Thirty-one of these sheets and one end sheet form the 16 mm stator stack of a two-phase stepper motor, so 620,000 are needed a year. About the motor's axis, the stack surrounds a 25.00 mm rotor with 50 teeth at an air gap of 0.06 mm, carries eight coils of 77 turns of 0.224 mm wire wound in place by a needle, and is centred by its corners in a 50.6 mm register in the end housings, with four M3 screws passing through on a 31.04 mm square. The outside is 42 mm across flats, the field alternates at up to about 260 Hz, and neighbouring poles must step the rotor by a quarter of its tooth pitch.

At this number a progressive die is the natural choice, with 0.5 mm M400-50A, thin enough to limit eddy currents at 260 Hz.

Eight poles stand 45° apart, which is 6.25 rotor pitches of 7.2°. Teeth at the rotor's own pitch on each pole therefore shift by the required quarter from pole to pole. Six teeth fit on each, with round-bottomed gaps 0.95 mm wide and 0.65 mm deep.

The poles are 3.2 mm wide. Their flux splits both ways into a back with at least 2.5 mm of steel, more than the half pole it has to carry. Slot mouths of 1.3 mm let the needle in.

Eight half-sheared pegs, 1.5 mm across and 0.25 mm high, lock each sheet to the next. They sit in the corners, outside the slots. A die alone won't hold a 0.06 mm gap, so the bore, 25.12 mm, and the corners, 50.59 mm, are ground true to each other on the finished stack.

The part in FreeCAD (millimetres):

```python
"""Stator lamination."""

import math

import FreeCAD as App
import Part
from FreeCAD import Vector

FRAME = 42.0
BOLT_SQUARE = 31.04
REGISTER_D = 50.6
TIE_HOLE_D = 3.4
SHEET = 0.5
STACK_CORNER_D = REGISTER_D - 0.01  # a transition fit in the end housings' register
POLES = 8
POLE_TEETH = 6
POLE_W = 3.2
YOKE_AF = 37.0
SHOE_AF = 28.0
SLOT_MOUTH = 1.3
AIR_GAP = 0.06
TOOTH_GAP = 0.95
TOOTH_DEPTH = 0.65
INTERLOCK_D, INTERLOCK_H = 1.5, 0.25  # half-sheared pegs that hold a stack together
INTERLOCK_X, INTERLOCK_Y = 18.3, 11.6
ROTOR_D = 25.0
ROTOR_TEETH = 50
STATOR_BORE = ROTOR_D + 2 * AIR_GAP
TOOTH_ANGLE = 360 / ROTOR_TEETH
POLE_ANGLE = 360 / POLES
ORIGIN = Vector(0, 0, 0)
Z = Vector(0, 0, 1)


def octagon(across_flats):
    """One flat behind each pole."""
    corner_r = across_flats / 2 / math.cos(math.pi / POLES)
    angles = [math.radians((k + 0.5) * POLE_ANGLE) for k in range(POLES)]
    points = [Vector(corner_r * math.cos(a), corner_r * math.sin(a), 0) for a in angles]
    return Part.Face(Part.makePolygon(points + points[:1])).extrude(Z * SHEET)


def radial_bar(middle_r, length, width, angle):
    bar = Part.makeBox(length, width, SHEET, Vector(middle_r - length / 2, -width / 2, 0))
    return bar.rotated(ORIGIN, Z, angle)


def tooth_gap(bottom_r):
    """A round-bottomed gap on +x that opens toward the air gap."""
    r = TOOTH_GAP / 2
    x0, x1 = bottom_r - 2 * TOOTH_GAP + r, bottom_r - r
    a, b = Vector(x0, -r, 0), Vector(x1, -r, 0)
    c, d = Vector(x1, r, 0), Vector(x0, r, 0)
    wire = Part.Wire([
        Part.LineSegment(a, b).toShape(),
        Part.Arc(b, Vector(bottom_r, 0, 0), c).toShape(),
        Part.LineSegment(c, d).toShape(),
        Part.LineSegment(d, a).toShape(),
    ])
    return Part.Face(wire).extrude(Z * SHEET)


def stator_gap_angles():
    """The teeth of a pole have the rotor's pitch; from pole to pole they shift by a quarter of it."""
    return [pole * POLE_ANGLE + (k - POLE_TEETH / 2) * TOOTH_ANGLE for pole in range(POLES) for k in range(1, POLE_TEETH)]


def winding_slots():
    slots = octagon(YOKE_AF).cut(octagon(SHOE_AF))
    return slots.cut([radial_bar(YOKE_AF / 2, YOKE_AF - SHOE_AF + 2, POLE_W, k * POLE_ANGLE) for k in range(POLES)])


STATOR_INTERLOCKS = [(sx * x, sy * y) for x, y in ((INTERLOCK_X, INTERLOCK_Y), (INTERLOCK_Y, INTERLOCK_X)) for sx in (-1, 1) for sy in (-1, 1)]


def stator_blank():
    sheet = Part.makeBox(FRAME, FRAME, SHEET, Vector(-FRAME / 2, -FRAME / 2, 0))
    sheet = sheet.common(Part.makeCylinder(STACK_CORNER_D / 2, SHEET))
    # Bore, slots and teeth
    sheet = sheet.cut(Part.makeCylinder(STATOR_BORE / 2, SHEET))
    sheet = sheet.cut(winding_slots())
    sheet = sheet.cut([radial_bar(SHOE_AF / 2, 4, SLOT_MOUTH, (k + 0.5) * POLE_ANGLE) for k in range(POLES)])
    gap = tooth_gap(STATOR_BORE / 2 + TOOTH_DEPTH)
    sheet = sheet.cut([gap.rotated(ORIGIN, Z, angle) for angle in stator_gap_angles()])
    half = BOLT_SQUARE / 2
    return sheet.cut([Part.makeCylinder(TIE_HOLE_D / 2, SHEET, Vector(x, y, 0)) for x in (-half, half) for y in (-half, half)])


blank = stator_blank()
spots = STATOR_INTERLOCKS

sheet = blank.cut([Part.makeCylinder(INTERLOCK_D / 2, INTERLOCK_H, Vector(x, y, 0)) for x, y in spots])
sheet = sheet.fuse([Part.makeCylinder(INTERLOCK_D / 2, INTERLOCK_H, Vector(x, y, SHEET)) for x, y in spots])

result = sheet.removeSplitter()
Part.show(result)
```
